On each side of a walking toy dog a link carries the motion of the front crank to the rear leg.

- It joins a crank pin and a post on the rear leg, both 6.4 mm thick and 75.0 mm apart.
- On both pins it has 2.6 mm of axial room, between the leg and an 8 mm screw flange. Between the pins there is free space outward.
- The crank pin's axis passes 11 mm from a hip screw whose flange is 10 mm wide. A rib of the rear leg stands 5.9 mm from the post's axis.
- It turns on both pins at 111 cycles a minute, greased once.
- When a child pulls or pushes a paw, it sees 330 N along its length, either way.
- The same piece should fit left and right.
- 200,000 a year.

Push decides this shape. A flat bar of 7 x 2 mm fits the axial room, but in acetal it would buckle sideways at about 23 N. A rib 2.8 mm wide and 4.2 mm high along its outer face would lift that to about 400 N for a central push. But the pins would push 1.4 mm inward of the ribbed section's centroid, so the link would bow from the start. By the secant formula, with ends free to tilt, the rib's edge would reach acetal's yield of 65 MPa at about 290 N.

In its own plane the ribbed acetal link would buckle at about 320 N (pi² x 2,800 x 65 / 75²). Both loads are short of 330 N, by about 40 N sideways and 10 N in plane. The link is therefore a flat bar of zinc-plated steel DC01, 7 x 2 mm, without a rib. The pins push along its middle, and it buckles sideways at about 1,700 N (pi² x 210,000 x 4.67 / 75²) and in plane at about 21,000 N (pi² x 210,000 x 57.2 / 75²). Even if the pins bear at the ends of its bores, 0.8 mm off the middle, 330 N brings it to about 100 MPa, and this steel yields at 140 MPa or more. Its bores are shaved smooth after punching and their edges rounded by 0.2 mm, for the pins are plastic. The push must still be tested.

In tension each eye has (10.4 - 6.6) x 2 = 7.6 mm² and carries 43 MPa, which steel bears easily. The eyes can't grow much: at 10.4 mm they pass the hip screw by 0.8 mm and the leg's rib by 0.7 mm.

Greased steel runs on the plastic pins without bushes, with 0.2 mm of play. Both ends and both faces are alike, so one stamping serves both sides, either way round.

CAD program (OpenSCAD, mm):

```openscad
// Side link, drawn in its place on the dog's left: the crank pin's axis is the y axis, y = 0 is the dog's middle, and outward is -y.
// It is flat steel: in plastic it would buckle when a child pushes a paw.

$fn = 96;
eps = 0.01;

LEFT = -1;

// The place that lies length away from start at that angle.
function turned(angle, length = 1, start = [0, 0]) =
    start + length * [cos(angle), sin(angle)];

HIP_Z = 69;
HIP_SPAN = 80;
ROCKER = 14;
THROW = 3;
FRONT_HIP = [0, HIP_Z];
REAR_HIP = [HIP_SPAN, HIP_Z];
CRANK_ANGLE = acos(2 * ROCKER / HIP_SPAN);  // the side links stand square to both rockers at mid-stride
CRANK = turned(CRANK_ANGLE, ROCKER, FRONT_HIP);
REAR_POST = turned(CRANK_ANGLE, -ROCKER, REAR_HIP);
CRANK_PIN = turned(CRANK_ANGLE, -LEFT * THROW, CRANK);
LINK_LONG = norm(REAR_POST - CRANK_PIN);
RUN = 0.2;
LINK_Y = [31.4, 33.4];
PIN_D = 6.4;
LINK_WIDE = 7;
BORE_EDGE = 0.2;  // rounded, for the pins are plastic

AXIS = [0, 0];
LINK_THICK = LINK_Y[1] - LINK_Y[0];

// The side view at y, with thickness going outward.
module side_plane(y) {
    translate([0, y, 0]) rotate([90, 0, 0]) children();
}

// Cutter for a bore whose two mouths are rounded.
module bore(r, thick, edge) {
    steps = 12;
    rotate_extrude()
        polygon(concat(
            [[0, -eps], [r + edge, -eps]],
            [for (i = [0:steps])
                let (a = 270 - 90 * i / steps)
                [r + edge + edge * cos(a), edge + edge * sin(a)]],
            [for (i = [0:steps])
                let (a = 180 - 90 * i / steps)
                [r + edge + edge * cos(a), thick - edge + edge * sin(a)]],
            [[r + edge, thick + eps], [0, thick + eps]]
        ));
}

module link() {
    side_plane(-LINK_Y[0])
        difference() {
            linear_extrude(LINK_THICK) {
                translate([0, -LINK_WIDE / 2]) square([LINK_LONG, LINK_WIDE]);
                for (p = [AXIS, [LINK_LONG, 0]])
                    translate(p) circle(PIN_D / 2 + 2);
            }
            for (p = [AXIS, [LINK_LONG, 0]])
                translate([p[0], p[1], 0])
                    bore((PIN_D + RUN) / 2, LINK_THICK, BORE_EDGE);
        }
}

link();
```
